The barrel of a toy robot's forearm launcher guides a spring-driven plunger and a dart.

Datum: elbow centre, z up; the muzzle points down.
- The elbow's hollow peg holds it: bore 12.4 mm at its floor, z −17, widening 1° to its end at z −23.1; outside 16.
- Spring: 8 across, 6 N, between that floor and the plunger.
- Plunger: 8.3 across, front face at z −24.9 when loaded, stroke 15.
- Dart: cross-shaped, 5 high, ribs 1.8; 5.7 wide up to 25 from its tail, widening to 6.3 at 40; round tip 11.2.
- Catch: 9.2 wide, 2.2 thick, top at z −41.2, slides through along y.
- Two forearm shells close round it; their end wall, z −53.7 to −55.5, has a 10.7 hole.
- A pencil may not reach the plunger.
- The plunger's stop takes 0.05 J a shot.
- 100,000 a year.

Pencils decide the bore. Below the plunger it is a cross, 6.5 x 5.5 with arms 2.3 wide at its upper end, which passes nothing round above about 3.3 mm. It widens slightly toward the muzzle, and the dart has at least 0.25 a side.

Above, a round bore of 8.6 guides the plunger. Its floor at z −39.9 is the stop, exactly 15 below the loaded position.

The top is a spigot that is glued in the elbow's peg down to a shoulder. It shuts spring and plunger in, so no separate cap is needed.

A block round the barrel stiffens it where the catch's slot, 9.4 x 2.4, cuts across. Near the muzzle, a collar inside and a wide ring outside straddle the shells' end wall. The barrel is glued to the back shell too, so a pull on the muzzle goes into the shells as well as the spigot's glue. The collar stands about 0.2 off the wall, and catches on it only if the glue gives.

It is moulded in ABS and parted along its length. Two slides from the ends form the two bores.

The model, in CadQuery:

```python
"""Barrel."""

import math
import cadquery as cq

THICK = 1.8
RIB = 1.2
DRAFT, RIB_DRAFT = 1.0, 0.6
LEAD = 0.4  # lead-in of the spigot
PEG_D, PEG_BORE, PEG_FLOOR = 16, 12.4, 17
FLANGE_AT = 18.7
FLANGE_T = 3
PEG_END = FLANGE_AT + FLANGE_T + 0.2 + RIB
LAUNCHER_END = -55.5
DART_W = 6
DART_H = 5
DART_WEB = 1.8
GUN_BORE, SPRING_FITTED, PLUNGER_T, STROKE = 8.6, 6.4, 1.5, 15
DART_TAIL = -PEG_FLOOR - SPRING_FITTED - PLUNGER_T
CATCH_TOP = DART_TAIL - STROKE - 1.3
CATCH_T = 2.2
CATCH_W = 9.2


def tan(angle):
    return math.tan(math.radians(angle))


MUZZLE_END = LAUNCHER_END - 5.6


def cross(by=0.0):
    """The outline of the dart's bore, moved outward by that much."""
    w, h, web = DART_W / 2 + 0.25 + by, DART_H / 2 + 0.25 + by, DART_WEB / 2 + 0.25 + by
    half = [(web, h), (web, web), (w, web), (w, -web), (web, -web), (web, -h)]
    return half + [(-x, -y) for x, y in half]


def barrel_cores():
    """The plunger's bore from above, and the cross-shaped bore from the muzzle."""
    start = DART_TAIL - STROKE
    length = -PEG_FLOOR - start
    upper = cq.Solid.makeCone(
        GUN_BORE / 2, GUN_BORE / 2 + length * tan(RIB_DRAFT), length, cq.Vector(0, 0, start), cq.Vector(0, 0, 1)
    )
    depth = start - (MUZZLE_END + 1)
    lower = (
        cq.Workplane("XY", origin=(0, 0, start))
        .polyline(cross()).close()
        .workplane(offset=-depth)
        .polyline(cross(depth * tan(RIB_DRAFT))).close()
        .loft(ruled=True)
    )
    muzzle = cq.Solid.makeCone(
        10.5 / 2, 10.5 / 2 + 4.2 * tan(DRAFT), 4.2, cq.Vector(0, 0, MUZZLE_END + 3.2), cq.Vector(0, 0, -1)
    )
    return [cq.Workplane(obj=upper), lower, cq.Workplane(obj=muzzle)]


def make_barrel():
    """Its spigot is glued in the elbow's peg, down to a shoulder, and shuts plunger and spring in."""
    top, floor, r = -PEG_FLOOR - 0.4, LAUNCHER_END + THICK + 0.2, PEG_BORE / 2 - 0.05
    spigot = [
        (0, top), (r - LEAD, top), (r + 0.01, top - LEAD),
        (r + (PEG_END - PEG_FLOOR) * tan(DRAFT), -PEG_END),
        (PEG_D / 2 - 0.4, -PEG_END - 0.02), (PEG_D / 2 - 0.4, -PEG_END - 1.4), (6.2, -PEG_END - 1.5),
    ]
    outline = [
        *spigot, (6.2, CATCH_TOP), (5.25, CATCH_TOP - 1),
        (5.25, floor + 2), (8.5, floor + 1.85), (8.5, floor + 0.1), (5.25, floor),
        (5.25, LAUNCHER_END), (10.5, LAUNCHER_END - 0.15), (10.5, LAUNCHER_END - 2.8),
        (7.7, LAUNCHER_END - 3), (7.5, MUZZLE_END), (0, MUZZLE_END + 0.15),
    ]
    tube = (
        cq.Workplane("XZ")
        .polyline(outline).close()
        .revolve(360, (0, 0, 0), (0, 1, 0))
        .edges(cq.selectors.NearestToPointSelector((0, 0, LAUNCHER_END - 2.8))).fillet(0.5)
        .edges("<Z").fillet(0.5)
    )

    catch_middle = CATCH_TOP - CATCH_T / 2
    block = (
        cq.Workplane("XZ", origin=(0, 0, catch_middle))
        .rect(13.2, CATCH_T + 3.4)
        .extrude(6.3, both=True, taper=DRAFT)
    )
    slot_w, slot_h, wider = CATCH_W + 0.2, CATCH_T + 0.2, 2 * 8 * tan(RIB_DRAFT)
    slot = (
        cq.Workplane("XZ", origin=(0, 8, catch_middle))
        .rect(slot_w + wider, slot_h + wider)
        .workplane(offset=8).rect(slot_w, slot_h)
        .workplane(offset=8).rect(slot_w + wider, slot_h + wider)
        .loft(ruled=True)
    )
    tube = tube.union(block).cut(slot)
    for core in barrel_cores():
        tube = tube.cut(core)
    return tube


result = make_barrel()
```
